A therapist steers a walking exoskeleton from a hand controller that parks on the machine's handle; this is the half that faces the handle. Measured from the parking face and the middle of the handle's row of magnets, the front half joins it at 10 mm height with a waisted outline 216 mm long (x = -107 to 109) and 62 mm wide and a 2.5 mm wall, and a keypad board lies at that height, with screws at x = -90 and 82, y = ±18 mm. The handle has flush 10 mm magnets at x = ±15 and ±45 mm and holes 6.4 mm wide and 6 mm deep at x = ±59; the controller must come off with one hand yet not slide while its keys are pressed. 100 a year, for indoor use.

With 100 a year, a mould for a shell this long wouldn't pay. PA12 printing makes walls, bosses and pegs in one go.

Magnets pull well but hold poorly sideways. So two pegs, 6 mm across and 5 mm long, enter the handle's holes and take the sliding load, while four 10 x 3 mm magnets only hold the controller down. The pegs have 2 mm chamfers and find their holes without aiming.

The floor is 4 mm thick. The magnet pockets are 3 mm deep and open toward the handle, so the magnets meet face to face, with 1 mm of floor behind them.

Four 8 mm bosses rise to the joint and carry the board. Screw heads sink 5 mm into them from outside, clear of the handle. Between the bosses, 6 mm stay free under the board. The outer edge is rounded to 5 mm for the hand.

The part in CadQuery (millimetres):

```python
"""Controller back."""

import math
import cadquery as cq

REMOTE_SPLIT = 10
REMOTE_WALL = 2.5
REMOTE_SCREWS = [(x, y) for x in (-90, 82) for y in (-18, 18)]
DOCK_MAGNET, DOCK_MAGNETS = (10, 3), ((-45, 0), (-15, 0), (15, 0), (45, 0))
DOCK_PEGS, DOCK_PEG = ((-59, 0), (59, 0)), (6, 5)


def sin(angle):
    return math.sin(math.radians(angle))


def cos(angle):
    return math.cos(math.radians(angle))


def polar(radius, angle, about=(0, 0)):
    return about[0] + radius * cos(angle), about[1] + radius * sin(angle)


def heading(a, b):
    """Direction of the tangent from circle a to circle b, each (x, y, r); r < 0 turns right."""
    dx, dy = b[0] - a[0], b[1] - a[1]
    return math.degrees(math.atan2(dy, dx) + math.asin((a[2] - b[2]) / math.hypot(dx, dy)))


def touch(circle, direction):
    return polar(circle[2], direction - 90, circle)


def wrap(work, *circles):
    """Outline of tangents and arcs, anticlockwise round circles (x, y, r); r < 0 is hollow."""
    after = circles[1:] + circles[:1]
    ways = [heading(a, b) for a, b in zip(circles, after)]
    work = work.moveTo(*touch(circles[0], ways[-1]))
    for k, (a, b) in enumerate(zip(circles, after)):
        turn = (ways[k] - ways[k - 1]) % math.copysign(360, a[2])
        work = work.threePointArc(touch(a, ways[k - 1] + turn / 2), touch(a, ways[k]))
        work = work.lineTo(*touch(b, ways[k]))
    return work.close()


def discs(d, places, low, high):
    """Round bars between two heights."""
    return cq.Workplane("XY", origin=(0, 0, low)).pushPoints(places).circle(d / 2).extrude(high - low)


def remote_outline(z, inset=0):
    circles = (-93, -16, 14), (-5, -900, -872), (78, 0, 31), (-5, 900, -872), (-93, 16, 14)
    return wrap(cq.Workplane("XY", origin=(0, 0, z)), *((x, y, r - inset) for x, y, r in circles))


room = (
    remote_outline(4, REMOTE_WALL)
    .extrude(REMOTE_SPLIT - 4)
    .faces("<Z")
    .edges()
    .fillet(3)
    .cut(discs(8, REMOTE_SCREWS, 0, REMOTE_SPLIT))
)

back = (
    remote_outline(0)
    .extrude(REMOTE_SPLIT)
    .faces("<Z")
    .edges()
    .fillet(5)
    .cut(room)
    .cut(discs(3.2, REMOTE_SCREWS, 0, REMOTE_SPLIT))
    .cut(discs(6, REMOTE_SCREWS, 0, 5))
    .cut(discs(DOCK_MAGNET[0] + 0.1, DOCK_MAGNETS, 0, DOCK_MAGNET[1]))
    .union(discs(DOCK_PEG[0], DOCK_PEGS, -DOCK_PEG[1], 0))
    .faces("<Z")
    .edges()
    .chamfer(2)
)

result = back
```
